We need the floor of a corded bench centrifuge's case. Datum: rotor axis at bench level; x right, y rearward, z up, mm.

Housing: seam at z 16, through (±34.5,−101), (±37.5,−89), (±80,−11), (±39,66), (±38,78); inner rebate 1.4 wide, leaving 1.1 of wall outside it, to z 17.8. Screw bosses 5.8 across end at z 44.8, at (±46,−24.5) and (±42,26.5). Bowl's underside: z 54.8 at its lowest.

Ballast: three 3 mm steel plates, 6.4 holes at (±32,2), (0,−40).

Mains board: underside z 14.5, holes 2.4 at (±28,33.5), (±28,66.5).

Four suction feet: necks 6 × 2.2 from z 7, at (±40,−71.5), (±40,50).

Lid latch at (0,−62.8): round-ended foot 14.6 × 5.6 at z 30.5, tapering 2° a side for 9.5 down; thumbed with 15 N at z 59.

Drips down the shaft must miss the mains board. Leads pass between front and rear. Wiped with 70% ethanol. 20,000 a year.

One injection moulding in ABS V0, flame retardant because the mains board sits on it. The floor is 2.2 mm thick, as the feet's necks need, and a lip enters the housing's rebate with 0.2 mm to spare.

Four hollow pillars rise to z 44.8, so that short screws reach the housing's bosses from below; their walls stay near 1.7 mm. The ballast bosses are 8.5 mm high in a 9 mm stack, so the screws clamp steel.

The thumb loads the latch's foot with 15 × (59 − 30.5) = 430 N mm. A tapered socket 9.5 mm deep and 0.04 mm tight takes this; a screw only keeps the foot down.

A partition between the rear pillars reaches to 0.5 mm under the bowl's lowest part and shields the mains board from drips, which can leave by six slots of 18 × 2 mm under the shaft. Its ends stay open for the leads, so a puddle could still creep round.

The part in CadQuery (millimetres):

```python
"""Base."""

from math import radians, tan
import cadquery as cq

wall = 2.2
draft = 1
play = 0.2
root_r = 0.8
z_floor, z_band, z_seam, z_skirt = 7, 11, 16, 17.8
z_dish = 57
z_boss = z_dish - wall - 10  # where the bosses under the bowl end
plan_foot = [(34.5, -101, 2), (37.5, -89, 2), (80, -11, 0), (39, 66, 4), (38, 78, 4)]
latch_y = -62.8
z_latch = 21
latch_root = 9.5
latch_foot, foot_taper, tower_size = (14.6, 5.6), 2, (19, 10.2)  # the latch's foot and the tower that takes it
partition_y, partition_t, pillar_r = 26.5, 1.3, 5.4
pillars = [(-46, -24.5), (46, -24.5), (-42, partition_y), (42, partition_y)]
feet = [(x, y) for x in (-40, 40) for y in (-71.5, 50)]
foot_neck = 6
ballast_t = 3
ballast_count = 3
ballast_holes = [(-32, 2), (32, 2), (0, -40)]
power_y = 50
z_power = 14.5
power_holes = [(x, y) for x in (-28, 28) for y in (-16.5, 16.5)]
boss_d = 5.8
pilot = 2.3
small_boss_d = 4.6
small_pilot = 1.75


def copies(part, points):
    """The part repeated at the points."""
    return cq.Workplane("XY").pushPoints(points).eachpoint(lambda loc: part.val().moved(loc))


def turned(*points):
    """A solid of revolution about z from (radius, height) points."""
    return cq.Workplane("XZ").polyline(points).close().revolve(360, (0, 0, 0), (0, 1, 0))


def boss(d, height, hole):
    """A drafted boss that ends at z = 0 and has its root toward -z, with a hole down to the root."""
    return turned(
        (hole / 2 - height * tan(radians(draft / 2)), -height),
        (hole / 2, 0),
        (d / 2, 0),
        (d / 2 + height * tan(radians(draft * 0.6)), -height),
    )


def oblong(size, z, height, taper):
    """A round-ended prism at the latch that narrows from the height z; a negative height points down."""
    growth = -2 * abs(height) * tan(radians(taper))
    return (
        cq.Workplane("XY", origin=(0, latch_y, z))
        .slot2D(size[0], size[1])
        .workplane(offset=height)
        .slot2D(size[0] + growth, size[1] + growth)
        .loft(ruled=True)
    )


def plan(inset=0):
    """The body's outline."""
    nose, root, widest, tail, back = [(x, y) for x, y, _ in plan_foot]
    sketch = (
        cq.Workplane("XY")
        .moveTo(-nose[0], nose[1])
        .lineTo(*nose)
        .lineTo(*root)
        .threePointArc(widest, tail)
        .lineTo(*back)
        .lineTo(-back[0], back[1])
        .lineTo(-tail[0], tail[1])
        .threePointArc((-widest[0], widest[1]), (-root[0], root[1]))
        .close()
    )
    if inset:
        sketch = sketch.offset2D(-inset, "intersection")
    face = cq.Face.makeFromWires(sketch.val()).clean()
    for k, way in ((0, -1), (1, 1), (3, 1), (4, -1)):
        x, y, radius = plan_foot[k]
        corners = sorted(
            face.Vertices(),
            key=lambda v: abs(abs(v.X) - x + inset) + abs(v.Y - y - (inset if y < 0 else -inset)),
        )
        face = face.fillet2D(max(radius + way * inset, 0.6), corners[:2])
    return face.outerWire()


def body(*levels):
    """The plan lofted through (height, inset) levels."""
    wires = [plan(inset).moved(cq.Location((0, 0, z))) for z, inset in levels]
    return cq.Workplane(obj=cq.Solid.makeLoft(wires, True))


def pillar(inset=0):
    """A hollow screw pillar of the base, or with an inset the room in it."""
    top, lean = pillar_r - inset * 0.75, (z_boss - z_floor) * tan(radians(draft))
    return turned((0, z_floor), (top + lean, z_floor), (top, z_boss - inset), (0, z_boss - inset))


def tower_room():
    """The room for the screw under the latch's socket."""
    return oblong([size - 4 for size in tower_size], z_latch - wall, z_floor + wall - z_latch, -draft)


def make_base():
    z_inside, z_mouth = z_floor + wall, z_latch + latch_root
    base = (
        body((z_floor, 5.5), (z_band, 0.15), (z_seam, 0))
        .union(body((z_seam, wall / 2 + play), (z_skirt - play, wall / 2 + play + 0.05)))
        .cut(body((z_inside, 6.2), (z_band + 1.1, wall + 0.25), (z_skirt, wall + 0.1)))
    )

    # Pillars, the latch's tower, and bosses for power board and ballast
    base = (
        base.union(copies(pillar(), pillars))
        .union(oblong(tower_size, z_mouth, z_floor + 1 - z_mouth, -draft))
        .union(
            copies(
                boss(small_boss_d, z_power - z_inside, small_pilot),
                [(x, y + power_y, z_power) for x, y in power_holes],
            )
        )
    )
    floor = max(
        (f for f in base.faces("|Z").vals() if abs(f.Center().z - z_inside) < 0.01),
        key=lambda f: f.Area(),
    )
    base = base.newObject([e for w in floor.innerWires() for e in w.Edges()]).fillet(root_r)
    stack = ballast_count * ballast_t - 0.5
    base = base.union(copies(boss(boss_d, stack, pilot), [(x, y, z_inside + stack) for x, y in ballast_holes]))

    # The partition shuts the mains bay off from what drips down the shaft
    span, z_top = pillars[3][0], z_dish - wall - 0.5
    drop = z_top - z_floor - 1
    growth = 2 * drop * tan(radians(draft * 0.6))
    partition = (
        cq.Workplane("XY", origin=(0, partition_y, z_top))
        .rect(2 * span, partition_t)
        .workplane(offset=-drop)
        .rect(2 * span + growth, partition_t + growth)
        .loft(ruled=True)
    )
    clearance = turned((0, 0), (pillar_r - 1, 0), (pillar_r - 1 + 12 * tan(radians(draft * 0.6)), 12), (0, 12))
    partition = partition.cut(copies(clearance, [(x, partition_y, z_boss - 1) for x in (-span, span)]))
    base = base.union(partition)

    # Rooms and holes for the screws; the latch's socket is 0.04 tight, and has a lead-in
    screws = [(x, y, z_boss) for x, y in pillars] + [(0, latch_y, z_latch)]
    base = (
        base.cut(copies(pillar(wall), pillars))
        .cut(tower_room())
        .cut(oblong([size - 0.04 for size in latch_foot], z_mouth, -latch_root, foot_taper))
        .cut(oblong([size + 1.6 for size in latch_foot], z_mouth, -1.6, 30))
        .cut(copies(cq.Workplane("XY").cylinder(3 * wall, 1.6), screws))
    )

    # Holes for the feet; vents and drain under the motor
    foot_hole = turned(
        (0, 0), (foot_neck / 2 + 0.6, 0), (foot_neck / 2, 0.6), (foot_neck / 2, wall), (0, wall)
    )
    vents = cq.Workplane("XY", origin=(0, 0, z_floor)).rarray(5, 1, 6, 1).slot2D(18, 2, 90).extrude(wall)
    return base.cut(copies(foot_hole, [(x, y, z_floor) for x, y in feet])).cut(vents)


result = make_base()
```
